Two links keep a grab's jaws moving together, and each link has a steel sleeve at both ends for its pin. Design the bar between the sleeves.

Requirements:
- Sleeves 72 mm outside and 46 mm long, with parallel axes 596.8 mm apart. The bar joins them at mid-length.
- The link runs in a 48 mm gap between jaw plates.
- A fixed plate passes below it, so keep within 29 mm of the line between the sleeve axes.
- When one jaw is blocked, the bar is pushed with up to 210 kN or pulled with up to 120 kN.
- It is exposed to falling stone and grit.
- 240 bars a year.

Push decides the section, because a slender bar would buckle before it crushed. At 50 × 25 mm, 210 kN gives 168 MPa. Buckling across the thin side, taken over the full 597 mm between pins, needs about 378 kN, so there is a factor of 1.8.

The 50 mm height puts each edge 25 mm from the centreline, inside the 29 mm allowed. The 25 mm thickness leaves 11.5 mm to each jaw plate for the welds.

Wear steel at 450 HB stands up to knocks from stone. It is preheated for welding.

The bar is a flat laser-cut strip. Each end is a saddle of 72.3 mm diameter that wraps part of the sleeve, with 524.5 mm between the saddle floors. The saddles locate the sleeves in the fixture and give a curved weld, longer than a square end would.

The model, in OpenSCAD:

```openscad
// Link bar, lying along x. Its thickness runs up from z = 0, so the sleeves' mid-length is at z = 12.5.

$fn = 96;
eps = 0.01;

function polar(r, angle) = [r * cos(angle), r * sin(angle)];

PIVOT_X = 300;
WELD_GAP = 0.15;
UPPER_AT = polar(69.3, 138);
LOWER_AT = polar(70, -56);
SLEEVE_D = 72;
LINK_W = 50;
LINK_T = 25;
UPPER_PIN = [PIVOT_X + UPPER_AT[0], UPPER_AT[1]];
LOWER_PIN = [-PIVOT_X - LOWER_AT[0], LOWER_AT[1]];
LINK_L = norm(UPPER_PIN - LOWER_PIN);    // between the sleeve axes

// Holes along +z from the height z.
module holes(places, d, length, z = 0) {
    for (p = places)
        translate([p[0], p[1], z - eps])
            cylinder(d = d, h = length + 2 * eps);
}

module bar() {
    difference() {
        translate([-(LINK_L - SLEEVE_D / 2) / 2, -LINK_W / 2, 0])
            cube([LINK_L - SLEEVE_D / 2, LINK_W, LINK_T]);
        holes([[-LINK_L / 2, 0], [LINK_L / 2, 0]], SLEEVE_D + 2 * WELD_GAP, LINK_T);
    }
}

bar();
```
